- Covers the bearing at the end of a robot's levelling rod and keeps its outer ring in place.
- Datum: the machined face of the rod's eye, which has four M6 threads on an 85 circle.
- The eye's bore is 72 H7. The bearing's outer ring lies 8 mm below the datum and is 60 to 72 across.
- The inner ring turns with a clamping washer, 44 across, that ends level with the datum. Neither may rub on the cap.
- Only small side forces along the pin.
- Dusty air, indoors; taken off when the bearing is changed.
- Two per robot, 800 a year.

The cap must press on the outer ring and miss everything that turns. A spigot 8 long reaches the ring; it is 71.96 across, so it centres in the bore but comes out by hand. Its inside is 63, which leaves a 4 mm edge on the outer ring, inside the chamfer, and clears the inner one.

The recess runs 3 mm past the datum, so the washer turns with that much air above it. With the disc 8 thick, 5 mm of metal closes the middle.

Forces are small, so aluminium 6061-T6 does, turned from bar. The disc is 100 across, which leaves about 4 mm outside the four 6.6 holes.

The model, in FreeCAD:

```python
"""Rod cap."""

import math
import FreeCAD as App
import Part
from FreeCAD import Vector

EYE_BEARING_D, EYE_BEARING_W = 72, 27
ROD_FACE, ROD_LIP = 20, 15
ROD_CAP_D, ROD_CAP_T, ROD_CAP_CIRCLE = 100, 8, 85
CLEARANCE = {6: 6.6}
UP, DOWN = Vector(0, 0, 1), Vector(0, 0, -1)


def polar(radius, angle):
    return radius * math.cos(math.radians(angle)), radius * math.sin(math.radians(angle))


def ring(diameter, count, start=0):
    return [polar(diameter / 2, start + 360 * k / count) for k in range(count)]


def turned(profile):
    """A solid of revolution from its half section (r, z)."""
    points = [Vector(r, 0, z) for r, z in profile]
    section = Part.Face(Part.makePolygon(points + points[:1]))
    return section.revolve(Vector(0, 0, 0), UP, 360)


def through(at, way, d, length):
    """The cutter starts 2 outside the face."""
    return Part.makeCylinder(d / 2, length + 2, Vector(*at) - way * 2, way)


def cap(d, thickness, seat_d, spigot, recess_d, recess):
    """A bearing cap that lies on z = 0, with a spigot that bears on the outer ring."""
    r = seat_d / 2 - 0.02
    return [(r - 0.5, -spigot), (r, 0.5 - spigot), (r, 0), (d / 2, 0), (d / 2, thickness - 2), (d / 2 - 2, thickness)], [(0, thickness), (0, recess), (recess_d / 2, recess), (recess_d / 2, -spigot)]


outside, inside = cap(ROD_CAP_D, ROD_CAP_T, EYE_BEARING_D, ROD_FACE + ROD_LIP - EYE_BEARING_W, EYE_BEARING_D - 9, 3)
holes = [through((*p, ROD_CAP_T), DOWN, CLEARANCE[6], ROD_CAP_T + 1) for p in ring(ROD_CAP_CIRCLE, 4, 45)]

result = turned(outside + inside).cut(holes)
Part.show(result)
```
